- Left rear part of a robot's chest shell. It is bonded to its right twin at x 0 and to the front part 45 mm ahead of the neck.
- Datum: neck axis, at the joint with the waist. x left, y back, z up.
- Waist: a lip inside the lower edge; M5 screws from outside at z 20, at x 50, y 121 (facing back) and x 151, y 12 (facing left).
- Back hatch, 188 mm square, flush, middle at x 0, z 184, over an opening 160 wide and 148 high. M4 screws at x 60, z 100 and 268. A hand may slap its stop button with 100 N.
- A 15.9 mm arm tube leaves sideways at y -10, z 226. From x 162 on it bends down and forward, at a radius of 40 mm.
- Top deck: tilted 8°, z 333 at the axis. A 40 mm neck housing passes; a dome is screwed on with M4 at x 54, 28 mm before and behind.
- Room: x to 230, y to 140, z to 400.
- Five a year; disinfectant.

This piece joins a curved skin, a sunk deck, a hatch seat and screw bosses. A mould for five a year can't pay, so it is printed in nylon powder, filled and painted together with its neighbours.

The skin is 3 mm, too thin an edge to bond alone. Along both joints a flange runs inside the shell, reaching 12 mm in from the outer surface and 4 mm thick on this side. That makes the skin's glued face four times as wide as the wall. The flange begins at z 32, above the waist's lip and screws, and on the hatch's seat less than 5 mm of it is left. Without a flange, the deck's edges would meet their neighbours on 3 mm alone. So it runs on under the deck along both joints, outside the neck opening, 12 mm deep from the deck's top and 4 mm thick. The designers of the right twin and the front part are asked for the same on their side of each joint.

The hatch sits in a recess, so its edge is flush, and the wall is thickened behind it. Two bosses there take M4 inserts. A slap on the stop button presses the hatch onto its seat, so the screws don't carry it. At the waist screws the wall is thickened to a 5 mm grip, with 11 mm counterbores for the heads. The arm's hole is about 23 mm, 7 mm wider than the tube. The tube's bend begins inside the wall, so it passes low: about 2 mm is left below it and 5 mm above. If the bend sits 2.5 mm too far in, 1 mm is still left. The deck has its half of a 90 mm neck opening. Ahead of the neck this alone would leave a tip of the deck only 0.4 mm wide at x 0, too thin to print. So deck and flange are cut back there to x 15, where the deck is 3 mm wide; the dome hides the gap. The right twin's designer is asked for the same cut.

CAD program (CadQuery, mm):

```python
"""Chest left. Heights are from the floor: the joint with the waist, the brief's z 0, is at CHEST_Z, 1002."""

import math
import cadquery as cq

WALL = 3  # of all shells
WAIST_Z, CHEST_Z = 760, 1002
RIM_Z, RIM_TILT, RIM_W = 1350, 13.5, 5  # the collar rises toward the back
DECK_Z, DECK_TILT = 1335, 8
TORSO = [
    (WAIST_Z, 0, (7, -12, 110), (14, 0, 110), (7, 12, 110), 125),
    (825, 0, (24, -34, 93), (39, 0, 93), (18, 23, 98), 190),
    (910, 0, (56, -64, 62), (68, 3, 71), (38, 35, 85), 480),
    (CHEST_Z, 0, (86, -93, 38), (95, 10, 56), (60, 44, 77), 1000),
    (1100, 0, (105, -106, 26), (117, 22, 47), (78, 48, 73), 1400),
    (1215, 0, (113, -110, 22), (140, 32, 42), (96, 50, 70), 1400),
    (RIM_Z, RIM_TILT, (121, -114, 22), (170, 41, 40), (122, 57, 66), 1400),
]
DECK = (DECK_Z, DECK_TILT, (108, -102, 20), (118, 20, 34), (76, 38, 54), 1400)
CHEST_SPLIT_Y = -45
SEAM_RIB_W, SEAM_RIB_H = 8, 12
MAST = 40
MAST_Y = 20
MAST_FRONT = MAST_Y - MAST / 2
CHEST_BOLT_Z = 1022
CHEST_BOLT_GRIP = 5
BAR = 20
BAR_Z = 1228
BAR_Y = MAST_FRONT - BAR / 2
ARM_TUBE_D = 15.875
BACK_HATCH_Z = 1186
BACK_HATCH = (188, 188)
BACK_OPENING = (160, 148)
BACK_BOLTS = (120, 168)
BACK_SEAT_Y = 116
BACK_FACE_Y = 120.5
DOME_SCREWS, DECK_HOLE_D = (108, 56), 90
DECK_TIP_X = 15  # ahead of the neck opening the deck ends here, where it is still 3 wide
LOW = (True, True, False)
BACK = (0, 1, 0)
LEFT = (1, 0, 0)


def sloped(z, tilt):
    return cq.Location((0, 0, z), (tilt, 0, 0))


def outline(section, inset=0.0, drop=0.0):
    """A section of the torso: six round corners joined by crowned flanks."""
    z, tilt, *corners, crown = section
    circles = [(cq.Vector(x, y), r - inset) for x, y, r in corners]
    circles += [(cq.Vector(-x, y), r - inset) for x, y, r in corners[::-1]]
    big, flanks, edges = crown - inset, [], []
    for (a, ra), (b, rb) in zip(circles, circles[1:] + circles[:1]):
        span, way = (b - a).Length, (b - a).normalized()
        along = ((big - ra) ** 2 - (big - rb) ** 2 + span**2) / (2 * span)
        centre = a + way * along + cq.Vector(-way.y, way.x) * math.sqrt((big - ra) ** 2 - along**2)
        flanks.append((centre, (a - centre).normalized(), (b - centre).normalized()))

    def arc(c, r, u, v):
        return cq.Edge.makeThreePointArc(c + u * r, c + (u + v).normalized() * r, c + v * r)

    for k, (centre, u, v) in enumerate(flanks):
        edges += [arc(*circles[k], flanks[k - 1][2], u), arc(centre, big, u, v)]
    return cq.Wire.assembleEdges(edges).moved(sloped(z - drop, tilt))


def loft(outlines):
    return cq.Workplane(obj=cq.Solid.makeLoft(outlines))


def torso(inset=0.0):
    return loft([outline(section, inset) for section in TORSO])


def below(plane, offset=0.0):
    """A block that reaches from the plane down past the waist."""
    return cq.Workplane(plane).workplane(offset=offset).rect(600, 600).extrude(-600)


def pin(plane, d, depth, rise=0.0, points=((0, 0),)):
    """Cylinders from rise above the plane to depth below it."""
    return cq.Workplane(plane).workplane(offset=rise).pushPoints(points).circle(d / 2).extrude(-(rise + depth))


def back_prism(size, corner, y):
    return cq.Workplane("XZ", origin=(0, y, BACK_HATCH_Z)).rect(*size).extrude(-40).edges("|Y").fillet(corner)


DECK_PLANE = cq.Plane(sloped(DECK_Z, DECK_TILT))
CHEST_BOLTS = [
    cq.Plane((50, 121, CHEST_BOLT_Z), normal=BACK),
    cq.Plane((151, 12, CHEST_BOLT_Z), normal=LEFT),
]
BACK_SCREWS = [
    cq.Plane((BACK_BOLTS[0] / 2, BACK_FACE_Y, BACK_HATCH_Z + side * BACK_BOLTS[1] / 2), normal=BACK)
    for side in (-1, 1)
]
DOME_BOSSES = [(DOME_SCREWS[0] / 2, side * DOME_SCREWS[1] / 2) for side in (-1, 1)]

rim = TORSO[-1]
dish = loft([outline(DECK), outline(rim, RIM_W, -0.2)])
under_dish = loft([outline(DECK, -1.5, WALL / math.cos(math.radians(DECK_TILT))), outline(rim, 1.2, WALL)])

# bonding flanges
ribs = (
    cq.Workplane(origin=(0, CHEST_SPLIT_Y, CHEST_BOLT_Z + 12))
    .box(500, SEAM_RIB_W, 400, centered=LOW)
    .union(cq.Workplane(origin=(0, 90, CHEST_BOLT_Z + 12)).box(SEAM_RIB_W, 100, 400, centered=LOW))
    .cut(torso(SEAM_RIB_H).intersect(below(DECK_PLANE, -SEAM_RIB_H)))  # they run on under the deck
)

room = (
    torso(WALL)
    .intersect(below(cq.Plane(sloped(RIM_Z - WALL - 1, RIM_TILT))))
    .cut(under_dish)
    .cut(ribs)
    .cut(back_prism([v + 8 for v in BACK_HATCH], 16, BACK_SEAT_Y - 4))
)
for place in BACK_SCREWS:
    room = room.cut(pin(place, 12, 15, 10))
for place in CHEST_BOLTS:
    room = room.cut(pin(place, 16, CHEST_BOLT_GRIP, 10))

size = (250, 200)
middle = (125, CHEST_SPLIT_Y + 100)

segment = (
    torso()
    .intersect(cq.Workplane(origin=(*middle, CHEST_Z)).box(*size, 410, centered=LOW))
    .cut(dish)
    .cut(room)
    .cut(back_prism([v + 1 for v in BACK_HATCH], 14.5, BACK_SEAT_Y))
    .cut(back_prism(BACK_OPENING, 10, BACK_SEAT_Y - 20))
)
for place in BACK_SCREWS:
    segment = segment.cut(pin(place, 5, 15))  # M4 inserts
for place in CHEST_BOLTS:
    segment = segment.cut(pin(place, 11, 0, 10)).cut(pin(place, 5.5, CHEST_BOLT_GRIP))

segment = (
    segment.cut(pin(cq.Plane((200, BAR_Y, BAR_Z), normal=LEFT), ARM_TUBE_D + 7, 50))
    .cut(pin(DECK_PLANE, DECK_HOLE_D, SEAM_RIB_H + 1))  # through the flanges too
    .cut(pin(DECK_PLANE, 4.5, 2 * WALL, points=DOME_BOSSES))
    # takes off the thin tip of deck and flange
    .cut(cq.Workplane(origin=(0, CHEST_SPLIT_Y, DECK_Z)).box(2 * DECK_TIP_X, 10, 60))
)

result = segment
```
